A toy robot's lithium cell sits in a bay in its back. This part closes the bay, keeps the cell down and stays shut against a child.

Datum (mm): x to the robot's left, y rearward from the body's seam, z up from the floor.

- Back surface: half-width 37 at z 55, top z 83.5, bottom z 7, superellipse exponents 2.45 above and 5.4 below; depth 30 at z 35, exponent 3.
- Bed for the cover: x ±23.8, z 14.7 to 44.3, corner radius about 3, sunk 1.0 into that surface. Inside it the bay is open over x ±22.5, z 16 to 43.
- At the −x end, the shell's edge at x −23.65 has its underside at y 24.6, with a notch 8.6 wide centred on z 29.5.
- At the other end, a boss face at (19, 23.2, 21) takes a 2 mm screw, head 3.8, with a 1.4 mm waist 3 long. The screw must stay with the cover.
- Cell: 32 x 25, centred on x −5.6, z 29.5, back face y 23, with a 3 mm foam pad of 24 x 19 to be squeezed 0.8.
- Pull: 67 N at mid-length.
- 200,000 a year.

One screw is enough if the other end hooks in, so a tab 8 mm wide reaches under the shell's edge and the cover swings shut. Half of the 67 N pull, 34 N at the tab's tip, bends the 1.5 mm leg that joins it to the cover: 34 x 2.45 / 3 mm³ = 28 MPa, plus 3 of tension, which ABS carries.

At 1.25 mm all over, the plate wouldn't carry the pull. Over the 15.6 mm from the ribs' end to the screw it would be a bare section of 29 x 1.25 mm, taken as flat: 34 x 15.6 / 7.6 mm³ = 70 MPa, and ABS yields at about 40. So it is thickened inward to 2.5 mm over x ±22 and z 20 to 42. Then even the full moment at mid-length, 67 x 44 / 4 = 740 N mm, gives 740 / 22.9 mm³ = 32 MPa. The thick part's lower corners are cut off level with the ribs' tips, because at the full 2.5 mm they would come within 1.5 mm of the cell.

The plate is injection moulded, 2.5 mm thick in that middle part and 1.25 mm all round it, and follows the back's curve. It stands 0.3 mm proud and leaves about 0.3 mm of gap round its edge.

The screw sits in a well with a 1.2 mm floor. The hole there is only 1.6 mm: the 2 mm thread is driven through once, and then the waist turns freely and the screw can't fall out.

Two ribs, 18 mm long and 1 mm thick at their tips, end at y 25.2. They squeeze the pad by 0.8 mm and stay 2.2 mm clear of the cell itself, so it can swell into the foam.

The part in FreeCAD (millimetres):

```python
"""Cell cover. A tab hooks under the shell at one end, and a captive screw holds the other. Two ribs keep the cell down by its pad."""

import math
import FreeCAD as App
import Part
from FreeCAD import Vector

Y = Vector(0, 1, 0)
DRAFT = 0.7
RECESS = 1.0  # depth of the beds for trim and cover
PLAY = 0.1
PILOT = 1.6
WELL = 4.4
# the back shell
HALF, MID, TOP, BOTTOM = 37, 55, 83.5, 7
FULL_TOP, FULL_BOTTOM = 2.45, 5.4
APEX, DEPTH, FULL = 35, 30, 3.0
BAY_HALF, BAY_Z, BAY_FLOOR, BAY_WALL = 22.5, (16, 43), 14, 1.5
CELL, CELL_X = (32, 25, 9), -5.6  # size 902530 with its protection board
PAD_T = 3
PAD_SQUEEZE = 0.8
COVER_SCREW, COVER_SEAT, COVER_TAB_Y, COVER_TAB_W = (19, 21), 23.2, 24.6, 8
COVER_RIBS, COVER_RIB = (24, 35), (18, 1)  # their heights; length and thickness


def lean(length, degrees=DRAFT):
    return length * math.tan(math.radians(degrees))


def around(middle, size):
    return middle - size / 2, middle + size / 2


def block(x, y, z):
    return Part.makeBox(x[1] - x[0], y[1] - y[0], z[1] - z[0], Vector(x[0], y[0], z[0]))


def peg(at, d, length):
    """A boss or a hole along y, d across at its start; it widens along the way by the draft."""
    return Part.makeCone(d / 2, d / 2 + lean(length), length, at, Y)


def rounded(outline, y, grow=0.0):
    """An outline of (x range, z range, corner radius) at y, grown outward; a radius of 0 stays sharp."""
    (x0, x1), (z0, z1), radius = outline
    x0, x1, z0, z1 = x0 - grow, x1 + grow, z0 - grow, z1 + grow
    if not radius:
        corners = [Vector(x0, y, z0), Vector(x1, y, z0), Vector(x1, y, z1), Vector(x0, y, z1)]
        return Part.makePolygon(corners + corners[:1])
    r = radius + grow
    centres = [(x0 + r, z0 + r), (x1 - r, z0 + r), (x1 - r, z1 - r), (x0 + r, z1 - r)]
    arcs = []
    for k, (x, z) in enumerate(centres):
        angles = [math.radians(180 + 90 * k + a) for a in (0, 45, 90)]
        arcs.append([Vector(x + r * math.cos(a), y, z + r * math.sin(a)) for a in angles])
    edges = []
    for arc, following in zip(arcs, arcs[1:] + arcs[:1]):
        edges.append(Part.Arc(*arc).toShape())
        edges.append(Part.LineSegment(arc[-1], following[0]).toShape())
    return Part.Wire(edges)


def prism(outline, start, end, grow=0.0, draft=DRAFT):
    """That outline from start to end along y; it widens on the way by the draft."""
    wires = [rounded(outline, start, grow), rounded(outline, end, grow + lean(abs(end - start), draft))]
    return Part.makeLoft(wires, True, True)


def rim(inset, y, size=1.0):
    """The shell's outline at y, drawn in by inset and scaled about its apex."""
    points, count = [], 36
    for k in range(count):
        a = math.tau * (k - 7) / count
        c, s = math.cos(a), math.sin(a)
        n, high = (FULL_TOP, TOP - MID) if s > 0 else (FULL_BOTTOM, MID - BOTTOM)
        n += inset * (n - 2) / 20
        r = (abs(c) ** n + abs(s) ** n) ** (-1 / n)
        points.append(Vector((HALF - inset) * r * c * size, y, APEX + (MID + (high - inset) * r * s - APEX) * size))
    curve = Part.BSplineCurve()
    curve.interpolate(Points=points, PeriodicFlag=True, Parameters=[float(k) for k in range(count + 1)])
    return Part.Wire([curve.toShape()])


def dome(inset=0.0):
    """The body of the half shell, drawn in by inset, lofted from a little past the seam to its apex."""
    depth, n = DEPTH - inset, FULL + inset * (FULL - 2) / 20
    taper = lean(1, 1) / (APEX - BOTTOM)
    rows = [(-0.125 * depth, 1)]
    for k in range(13):
        a = math.radians(7.2 * k)
        c, s = math.cos(a), math.sin(a)
        r = (c**n + s**n) ** (-1 / n)
        rows.append((depth * r * s, r * c))
    return Part.makeLoft([rim(inset, y, size * (1 - taper * y)) for y, size in rows], True, False, False, 8)


def skin(outer, inner, within):
    """The layer of the shell between two insets, within a prism."""
    return within.common(dome(outer)).cut(dome(inner))


def rooted(ribs, inset):
    """Ribs and bosses, trimmed to end inside the shell's wall."""
    limit = dome(inset)
    return [s for rib in ribs for s in rib.common(limit).Solids]


BAY = (around(0, 2 * BAY_HALF), BAY_Z, 2)
CELL_Z = sum(BAY_Z) / 2
RIB_TIPS = BAY_FLOOR + CELL[2] + PAD_T - PAD_SQUEEZE
CORE, CORE_T = ((-22, 22), (20, 42), 2), 2.5  # where the plate is thickened for a child's pull, and its thickness there

screw = Vector(COVER_SCREW[0], COVER_SEAT, COVER_SCREW[1])
tab_z = around(CELL_Z, COVER_TAB_W)
edge = -BAY_HALF - BAY_WALL + 0.6

part = skin(-0.3, RECESS - 0.05, prism(BAY, 40, 18, BAY_WALL - 0.65))
part = part.fuse(skin(0.4, CORE_T - 0.3, prism(CORE, RIB_TIPS, 40)))  # it comes no nearer to the cell than the ribs do

boss = peg(screw, WELL + 2, 10)
tab_root = prism(((edge, edge + 1.5), tab_z, 0), COVER_TAB_Y - 1.4, 35)
for s in rooted([boss, tab_root], inset=0.4):
    part = part.fuse(s)
part = part.fuse(block((edge - 1.7, edge + 1), (COVER_TAB_Y - 1.4, COVER_TAB_Y - PLAY), tab_z))

ribs = [prism((around(CELL_X, COVER_RIB[0]), around(z, COVER_RIB[1]), 0), RIB_TIPS, 35, draft=0.55) for z in COVER_RIBS]
for s in rooted(ribs, inset=0.4):
    part = part.fuse(s)
part = part.removeSplitter()

# the screw's thread is driven through this hole, and can't fall back
part = part.cut(peg(screw + Y * 1.2, WELL - 0.2, 10))
part = part.cut(Part.makeCylinder(PILOT / 2, 2, screw, Y))

result = part.removeSplitter()
Part.show(result)
```
